The last section of a litter chute drops up to 10 kg of wet litter into a container, then swings up by hand through about 190° so that the container can be lifted out. Measured up the 25° slope from a datum on the floor's underside, the chute above it has a 370 mm floor and walls flared at 53°, and ends at 18 mm on the floor and 112 mm at its wall tops; its pivot ears have outer faces 284 mm from the centre line, with M6 pivots at 130 mm along and 148 mm above the floor's underside. A fixed ledge supports the floor from 4 mm below the datum upward, the container's inner edge passes 6 mm under the floor at 60 mm below it, a 3 mm plastic slide sheet covers the floor, and five are built a year.

It continues the chute's section, with a 370 mm floor and walls at 53°, so litter meets no narrowing. The floor runs to 145 mm below the datum, which puts the lip 85 mm inside the container's edge.

The upper end follows the chute's raked seam with a 1.5 mm gap. Where it overlaps the ledge it rests there, so no catch is needed when it is down.

A hand must swing it, so I use 2 mm aluminium, laser-cut, folded and painted. An upright ear is folded from each wall and reaches to the pivot, outside the chute's ear, with room for a 1.6 mm washer and 0.3 mm of play between them. The ears are folded first, before the walls come up.

Four short slots across the floor take M4 screws for the slide sheet. They let the plastic grow sideways with heat more than the aluminium does.

The part in CadQuery (millimetres):

```python
"""Spout. The chute's lower end. It lies on the chute rest, and is folded back into the chute to free the tub."""

import math
import cadquery as cq


def cos(degrees):
    return math.cos(math.radians(degrees))


def sin(degrees):
    return math.sin(math.radians(degrees))


SIDES = (-1, 1)  # the two sides of the centre line, along x
CLEAR = {3: 3.4, 4: 4.5, 5: 5.5, 6: 6.6, 8: 9, 10: 11, 12: 13.5}  # ISO 273 clearance holes
BEND_R = {2: 2, 2.5: 2.5, 3: 3, 4: 4, 6: 8, 10: 12}  # inside bend radius for each sheet thickness
THIN = 2
FLOOR_HALF = 185
FLOOR_FROM = -145
WALL_FOLD = 53
WALL_LIP = 140
SEAM_Y, SEAM_GAP = (18, 112), 1.5  # the seam between chute and spout, on the floor and at the top of the walls
PIVOT_Y, PIVOT_H, PIVOT_EAR_R, EAR_FOLD, EAR_W = 130, 148, 10, 158, 36  # the spout folds back on two ears
PIVOT_WASHER, PIVOT_PLAY = (6.4, 18, 1.6), 0.3  # bore, outside, thickness; the lock nuts leave play on each side of the ear
LINER_SCREW_X = 150
SPOUT_SCREW_Y = (-120, -20)
LINER_SCREW = (4, 16)
LINER_GROWTH = (2, 12)


def fold(edge, width, angle, thickness):
    """A bend on the edge of a sheet. The edge's plane has its origin in the middle, y outward. Gives the bend and the flange's plane, laid the same way."""
    outer = thickness + BEND_R[thickness]
    bend = (
        cq.Workplane(cq.Plane(edge.origin, edge.xDir, -edge.yDir))
        .moveTo(0, thickness / 2)
        .rect(width, thickness)
        .revolve(angle, (0, outer, 0), (1, outer, 0))
    )
    flange = cq.Workplane(edge).transformed(
        rotate=(angle, 0, 0), offset=(0, outer * sin(angle), outer * (1 - cos(angle)))
    )
    return bend, flange.plane


SPOUT_LINER_SCREWS = [(side * LINER_SCREW_X, y) for y in SPOUT_SCREW_Y for side in SIDES]
SPOUT_FOLD = EAR_FOLD + (PIVOT_WASHER[2] + PIVOT_PLAY + THIN) / cos(WALL_FOLD)


def flared_wall(rows, ear_from, ear_fold):
    """A wall folded up from a floor, with an upright ear for the pivot. Rows are (place along the slope, height on the wall), from its foot round to its lower end."""
    start, end = rows[0][0], rows[1][0]
    floor_edge = cq.Plane((FLOOR_HALF, (start + end) / 2, 0), (0, -1, 0), (0, 0, 1))
    wall_bend, wall = fold(floor_edge, end - start, WALL_FOLD, THIN)
    sheet = cq.Workplane(wall).polyline([(wall.origin.y - y, h) for y, h in rows]).close().extrude(THIN)

    ear_middle = wall.toWorldCoords((wall.origin.y - ear_from - EAR_W / 2, ear_fold, 0))
    ear_bend, ear = fold(cq.Plane(ear_middle, wall.xDir, wall.zDir), EAR_W, 90 - WALL_FOLD, THIN)
    x, y, _ = ear.toLocalCoords(cq.Vector(0, PIVOT_Y, PIVOT_H)).toTuple()
    upright = (
        cq.Workplane(ear)
        .moveTo(EAR_W / 2, 0)
        .lineTo(EAR_W / 2, y)
        .tangentArcPoint((-PIVOT_EAR_R, PIVOT_EAR_R))
        .lineTo(x, y + PIVOT_EAR_R)
        .threePointArc((x - PIVOT_EAR_R, y), (x, y - PIVOT_EAR_R))
        .lineTo(-EAR_W / 2, y - PIVOT_EAR_R)
        .lineTo(-EAR_W / 2, 0)
        .close()
        .moveTo(x, y)
        .circle(PIVOT_WASHER[0] / 2)
        .extrude(THIN)
    )
    return wall_bend.union(sheet).union(ear_bend).union(upright)


foot, top = [y - SEAM_GAP for y in SEAM_Y]
floor = (
    cq.Workplane("XY")
    .moveTo(0, (FLOOR_FROM + foot) / 2)
    .rect(2 * FLOOR_HALF, foot - FLOOR_FROM)
    .pushPoints(SPOUT_LINER_SCREWS)
    .slot2D(LINER_GROWTH[0] + CLEAR[LINER_SCREW[0]], CLEAR[LINER_SCREW[0]])
    .extrude(THIN)
)
side_wall = flared_wall(
    [(FLOOR_FROM, 0), (foot, 0), (top, EAR_FOLD), (top, SPOUT_FOLD), (top - EAR_W, SPOUT_FOLD), (FLOOR_FROM, WALL_LIP)],
    top - EAR_W,
    SPOUT_FOLD,
)

result = floor.union(side_wall).union(side_wall.mirror("YZ"))
```
